Two long slotted rails, 40 mm wide and 80 mm high, form the sides of a robot's carton gripper, and this piece ties them together near each end. From its own middle, the long rails' inner faces are at ±188 mm. At each joint two M8 screws come through the long rail, 20 mm above and 20 mm below mid-height, and stand 18 mm out of its inner face. Two posts that carry the suction pad hang under the piece at ±128 mm, on M8 screws, and each pulls with up to 620 N in a fast lift; their places should be adjustable by a few millimetres. The gripper's own weight counts against the payload. The yearly number is 800.

I use the same kind of 40 × 80 mm slotted profile as the long rails, in 6063-T6. It is light, its height matches theirs, and the slot along its underside takes the posts' nuts anywhere, so the posts can be shifted to meet the pad. Solid bar would need drilled holes and weigh more.

The piece is sawn to 376 mm, exactly the gap between the long rails. Both ends must be square, because they set the frame's angle.

Each end has two M8 threads in the profile's solid cores, 40 mm apart. They are 22 mm deep for the 18 mm of screw. Two screws one above the other also keep the rail from twisting.

Each post hangs 60 mm from an end, so the bending is about 620 × 0.06 = 37 N m, little for a section 80 mm deep and standing on edge.

The model, in CadQuery:

```python
"""Cross rail. Its length runs along z and its height along y, with the origin in its middle."""

import math
import cadquery as cq

COARSE = {3: 0.5, 4: 0.7, 5: 0.8, 6: 1, 8: 1.25, 10: 1.5, 12: 1.75, 16: 2, 20: 2.5, 24: 3}
RAIL_W = 40
RAIL_H = 80
RAIL_X = 208
SLOT = [(4, 0), (4, 4.3), (10, 4.3), (10, 6.5), (4.5, 12), (-4.5, 12), (-10, 6.5), (-10, 4.3), (-4, 4.3), (-4, 0)]  # slot 8: across, deep


def spun(*points):
    """The polygon of (radius, z) revolved about z."""
    return cq.Workplane("XZ").polyline(points).close().revolve(360, (0, 0, 0), (0, 1, 0))


def tapped(d, depth):
    """A blind thread down from the origin, with the tap drill's run-on below it, to be cut away."""
    pitch = COARSE[d]
    core, floor = round(d - pitch, 1) / 2, depth + 2 * pitch
    return spun((0, 0), (d / 2, 0), (d / 2, -depth), (core, -depth), (core, -floor), (0, -floor - core * math.tan(math.radians(20))))


def rail_section():
    """Outline and void of the 40 x 80 slotted profile."""
    w, h = RAIL_W / 2, RAIL_H / 2
    half = [(w, 2 - h), *[(w - deep, y - across) for y in (-w, w) for across, deep in SLOT], (w, h - 2), (w - 2, h), *[(across, h - deep) for across, deep in SLOT], (2 - w, h)]
    void = [(17, -7), (17, 7), (11, 7), (4, 14), (-4, 14), (-11, 7)]
    return half + [(-x, -y) for x, y in half], void + [(-x, -y) for x, y in void]


def rail(length):
    outer, void = rail_section()
    return (
        cq.Workplane("XY")
        .polyline(outer).close()
        .polyline(void).close()
        .extrude(length / 2, both=True)
    )


CROSS_L = 2 * RAIL_X - RAIL_W

bar = rail(CROSS_L)
for y in (-RAIL_W / 2, RAIL_W / 2):
    thread = tapped(8, 22).translate((0, y, CROSS_L / 2))
    bar = bar.cut(thread).cut(thread.mirror("XY"))

result = bar
```
